A curved saddle guides a welding robot's hose over its elbow. It stands on a post that ends in a curved steel plate, and two spacers join saddle and plate. Both curves share one centre.

- Below: the plate's upper surface, radius 253.7 mm, 36 mm wide, reaching 9° to each side of the post.
- Above: the saddle's underside, radius 260 mm, 40 mm wide: a floor of 36 mm between two side walls that end flush with it. Both are mild steel sheet, 2 mm thick.
- One spacer sits 5.5° to each side of the post.
- Load: 200 N of hose pull in any direction, 20 mm above the saddle's underside.
- The joint is permanent, and all of it is painted together.
- 800 a year.

Between the two curves there are 6.3 mm. A spacer rolled to match both would need two different radii. A flat one does as well if its thickness is right.

At 6 mm thick and 24 mm long, its middle rests on the plate below. Its two end edges reach √(259.7² + 12²) = 260 mm and so touch the saddle above. Every contact is then a line at which a weld can start without a gap to fill.

The width of 36 mm matches the plate below, so the side edges line up there for the torch. Above, the saddle stands out 2 mm on each side, and the weld runs in the corner under it. The corners have a 2 mm radius.

The load hardly counts: 200 N at 20 mm is 4 N m, or about 80 N on each of two pads 49 mm apart, besides 100 N each of straight pull. So S235 is chosen because it welds readily to the same steel. The pads are laser cut from plate and tumbled before welding.

CAD program (FreeCAD, mm):

```python
"""Saddle pad."""

import FreeCAD as App
import Part
from FreeCAD import Vector

SADDLE_W = 36
SADDLE_PAD = (24, SADDLE_W, 6)

length, width, thickness = SADDLE_PAD

pad = Part.makeBox(length, width, thickness, Vector(-length / 2, -width / 2, 0))
corners = [
    e for e in pad.Edges
    if e.BoundBox.ZLength > thickness / 2
]

result = pad.makeFillet(2, corners)
Part.show(result)
```
